- First gear on the motor of a robot's side brush.
- Shaft: 2 mm with a D flat, 1.5 mm over the flat, from 2.2 to 6.4 mm off the motor's mounting face. Nothing else may be needed to hold the gear.
- Mate: a 40-tooth acetal gear, module 0.5, 20°, profile shift −0.3, 13 mm from the shaft. Its teeth lie 2.5 to 5.5 mm off the motor's face.
- The gearbox wall ends 2.0 mm off that face.
- Ratio 3.33 to 1.
- 8,000 rpm and 2.4 N mm in normal running; a caught brush gives some 6 N mm.
- Greased, closed in, room temperature; must run quietly.
- Two in each robot: 120,000 a year.

The ratio and the centre distance fix 12 teeth at module 0.5. With so few teeth a standard 20° profile would be undercut. I shift it out by 0.3 modules, just over the (17 − 12) / 17 = 0.29 needed, and the mate's −0.3 keeps the distance at 13 mm.

Acetal runs quietly with grease and moulds accurately. At this number a mould with a pin gate beside the bore is far cheaper than cutting teeth. The caught brush puts 6 / 3 = 2 N on a tooth, or about 6 MPa at its root, which is 0.79 mm thick.

The bore is a D, 0.06 mm under the shaft, so it presses on and the flat takes the torque. Between bore and tooth root 1.5 mm of material remains. The face is 3.2 mm wide.

The part in build123d (millimetres):

```python
"""Brush pinion. z = 0 is its end away from the motor, 5.7 mm off the mounting face; its other end lies 2.5 mm off that face."""

import math
from functools import cache
from build123d import *

DRAFT = 0.6
PINION_GRIP = 0.06
SHIFT, BACKLASH = 0.3, 0.18  # profile shift and backlash, in modules
MOTOR_SHAFT = 2
MOTOR_FLAT = 0.5
BRUSH_TRAIN = [(0.5, 12, 40), (0.5, 11, 40), (0.5, 11, 40)]  # 44 to 1
BRUSH_FACE = 3
sin, cos, tan = (lambda a, f=f: f(math.radians(a)) for f in (math.sin, math.cos, math.tan))


def polar(radius, angle, centre=(0, 0)):
    return centre[0] + radius * cos(angle), centre[1] + radius * sin(angle)


def outline(corners, r=0, grow=0):
    """A polygon with rounded corners (a third number is that corner's own radius), moved outward by grow."""
    if sum(a[0] * b[1] - a[1] * b[0] for a, b in zip(corners, [*corners[1:], corners[0]])) < 0:
        corners = corners[::-1]
    ends, edges = [], []
    for before, corner, after in zip([corners[-1], *corners], corners, [*corners[1:], corners[0]]):
        p = Vector(*corner[:2])
        u, v = (p - Vector(*before[:2])).normalized(), (Vector(*after[:2]) - p).normalized()
        turn = math.atan2(u.cross(v).Z, u.dot(v))
        out = Vector(u.Y + v.Y, -u.X - v.X).normalized()
        p += out * (grow / math.cos(turn / 2))
        radius = corner[2] if len(corner) > 2 else r
        radius = max(radius + math.copysign(1, turn) * grow, 0.6) if radius else 0
        reach = radius * math.tan(abs(turn) / 2)
        ends.append((p - u * reach, p + v * reach))
        if radius:
            edges.append(Edge.make_three_point_arc(p - u * reach, p - out * math.copysign(radius / math.cos(turn / 2) - radius, turn), p + v * reach))
    edges += [Edge.make_line(a[1], b[0]) for a, b in zip(ends, [*ends[1:], ends[0]]) if (a[1] - b[0]).length > 1e-6]
    return facing_up(Face(Wire(edges)))


def facing_up(face):
    return face if face.normal_at().Z > 0 else -face


def rect(x0, x1, y0, y1, r=0, grow=0):
    return outline([(x0, y0), (x1, y0), (x1, y1), (x0, y1)], r, grow)


def disc(at, d):
    return Pos(*at) * Face(Wire.make_circle(d / 2))


def teeth(module, count, pinion):
    """A 20 degree involute gear. A pinion has a tooth at +x and is shifted out, a wheel has a gap at -x and is shifted in."""
    shift, pitch = SHIFT if pinion else -SHIFT, module * count / 2
    base, tip, root = pitch * cos(20), pitch + module * (0.95 + shift), pitch - module * (1.25 - shift)
    involute = lambda r: math.degrees(math.sqrt(max((r / base) ** 2 - 1, 0)) - math.acos(min(base / r, 1)))
    half = lambda r: math.degrees((math.pi / 2 + 2 * shift * tan(20) - BACKLASH / 2) / count) + involute(pitch) - involute(r)
    step, edges, flank = 360 / count, [], (root, (root + tip) / 2, tip)
    for k in range(count):
        a = k * step + (0 if pinion else 180 + step / 2)
        rising, falling = [polar(r, a - half(r)) for r in flank], [polar(r, a + half(r)) for r in flank[::-1]]
        edges += [Edge.make_three_point_arc(*rising), Edge.make_line(rising[2], falling[0]), Edge.make_three_point_arc(*falling), Edge.make_line(falling[2], polar(root, a + step - half(root)))]
    return facing_up(Face(Wire(edges)))


def prism(sketch, z0, z1, draft=DRAFT, on=Plane.XY):
    """The sketch at z0, drawn out to z1 and narrowing on the way."""
    height = (0, 0, abs(z1 - z0))
    if draft and len(sketch.edges()) == 1:
        r = sketch.edges()[0].radius
        solid = Pos(sketch.center()) * Solid.make_cone(r, r - height[2] * tan(draft), height[2])
    else:
        solid = Solid.extrude_taper(sketch, height, draft) if draft else Solid.extrude(sketch, height)
    return on.location * Pos(0, 0, z0) * (solid if z1 > z0 else solid.mirror(Plane.XY))


def pad(sketches, z0, z1, draft=DRAFT, on=Plane.XY, mode=Mode.ADD):
    add([prism(s, z0, z1, draft, on) for s in (sketches if isinstance(sketches, list) else [sketches])], mode=mode)


def pocket(sketches, z0, z1, draft=DRAFT, on=Plane.XY):
    pad(sketches, z0, z1, draft, on, Mode.SUBTRACT)


def pinion(stage, z0, z1):
    """Pressed on a motor's D-cut shaft."""
    with BuildPart() as wheel:
        pad(teeth(*stage[:2], True), z0, z1, 0)
        pocket(disc((0, 0), MOTOR_SHAFT - PINION_GRIP).cut(rect(MOTOR_FLAT - PINION_GRIP / 2, 2, -2, 2)).face(), z0, z1, 0)
    return wheel.part


@cache
def make_brush_pinion():
    return pinion(BRUSH_TRAIN[0], 0, BRUSH_FACE + 0.2)


result = make_brush_pinion()
```
